The camera unit tilts in a bracket on the robot's deck. Origin: on the deck, below the tilt axis; x left, y rearward, z up. The axis is at z 28.

The unit fits between faces at x ±25. On the right stands its servo horn, on the left the 28 mm flange of a pivot pin. Each has two M3 threads 22 apart, on a line through the axis that rises 27.5° to the front. The horn's centre screw must be reachable from outside. The deck takes M3 bolts at (−10, −18), (10, −18) and (10, 18).

Keep clear:
- above z 20, everything over 39 from the axis, where lamps swing
- right of x 2, behind y 13 and below z 11, where leads swing
- x beyond ±40 and y beyond 45

The unit weighs 0.25 kg, and the servo stalls at 1 N m. Damp air. 100 a year.

Two upright faces on a floor make a U, so I cut it from 2 mm 5052-H32 by laser and bend it twice, with an inside radius equal to the thickness. Black anodising follows. The U is 54 wide outside and 50 inside.

The cheeks rise to z 43, which is 15 above the axis and covers the pin flange's 14 radius. Their front corners are cut back to 34 from the axis, 5 clear of the lamps. Left square they would reach 37.

On the right, the floor ends at y 10, and the cheek's lower rear edge slopes up from there. That opens the corner for the leads. It also removes the place for a fourth deck bolt, and three are enough: front and rear bolts are 36 apart, so a stall puts only 1,000 / 36 = 28 N on the single rear one.

An 8 mm hole in the right cheek lets a driver reach the horn's centre screw.

CAD program (FreeCAD, mm):

```python
"""Tilt bracket. The origin lies on the deck under the tilt axis."""

import math
import FreeCAD as App
import Part
from FreeCAD import Vector

SIDES = (1, -1)
CLEAR = {3: 3.4, 4: 4.5, 6: 6.6}  # clearance holes
DECK_Z = 106
TILT_Z = 134
TILT_LOW = -20
TILT_HIGH = 75
TILT_MID = (TILT_LOW + TILT_HIGH) / 2
SHEET = 2
BRACKET_W, BRACKET_FRONT, BRACKET_REAR, CHEEK_H, CHEEK_KNEE, CHEEK_FRONT_CUT, CHEEK_REAR_CUT = 54, -34, 27, 43, 29, 13, 10
CHEEK_X = BRACKET_W / 2 - SHEET
RELIEF_X, RELIEF_Y, RELIEF_Z = 4, 10, 8  # floor and right cheek are cut back where the leads swing
BOLT_X, BOLT_Y = 10, 18
BRACKET_SCREWS = [(-BOLT_X, -BOLT_Y), (BOLT_X, -BOLT_Y), (BOLT_X, BOLT_Y)]
HORN_HOLE, HORN_R = 8, 11
HORN_SCREWS = [(s * HORN_R * math.cos(math.radians(TILT_MID)), -s * HORN_R * math.sin(math.radians(TILT_MID))) for s in SIDES]
CHEEK_OUTLINE = [(BRACKET_FRONT, CHEEK_KNEE), (BRACKET_FRONT + CHEEK_FRONT_CUT, CHEEK_H), (BRACKET_REAR - CHEEK_REAR_CUT, CHEEK_H), (BRACKET_REAR, CHEEK_KNEE)]
CHEEK_HEELS = {1: [(BRACKET_REAR, -1)], -1: [(RELIEF_Y, RELIEF_Z), (RELIEF_Y, -1)]}


def rounded_block(width, z, radius):
    """Long block along Y that stands on z, with its two long bottom edges rounded."""
    block = Part.makeBox(width, 2 * BRACKET_W, 2 * CHEEK_H, Vector(-width / 2, -BRACKET_W, z))
    edges = [e for e in block.Edges if e.BoundBox.YLength > 1 and e.CenterOfMass.z < z + 1 and e.BoundBox.ZLength < 1]
    return block.makeFillet(radius, edges)


halves = []
for s in SIDES:
    outline = [(BRACKET_FRONT, -1), *CHEEK_OUTLINE, *CHEEK_HEELS[s]]
    points = [Vector(RELIEF_X, y, z) for y, z in outline]
    cheek = Part.Face(Part.makePolygon(points + points[:1])).extrude(Vector(s * BRACKET_W, 0, 0))
    corners = [e for e in cheek.Edges if e.BoundBox.XLength > 1 and e.CenterOfMass.z > 1]
    halves.append(cheek.makeFillet(SHEET, corners))
halves = halves[0].fuse(halves[1]).removeSplitter()

bracket = rounded_block(BRACKET_W, 0, 2 * SHEET).cut(rounded_block(2 * CHEEK_X, SHEET, SHEET))
bracket = bracket.common(halves).removeSplitter()
relief = [e for e in bracket.Edges if abs(e.CenterOfMass.x - RELIEF_X) < 1 and e.BoundBox.ZLength > 1]
bracket = bracket.makeFillet(SHEET, relief)

axis_z = TILT_Z - DECK_Z
holes = [Part.makeCylinder(CLEAR[3] / 2, 2 * BRACKET_W, Vector(-BRACKET_W, y, axis_z + z), Vector(1, 0, 0)) for y, z in HORN_SCREWS]
# way to the horn's screw
holes.append(Part.makeCylinder(HORN_HOLE / 2, BRACKET_W, Vector(0, 0, axis_z), Vector(-1, 0, 0)))
holes += [Part.makeCylinder(CLEAR[3] / 2, 3 * SHEET, Vector(x, y, -SHEET)) for x, y in BRACKET_SCREWS]
bracket = bracket.cut(holes)

result = bracket
Part.show(result)
```
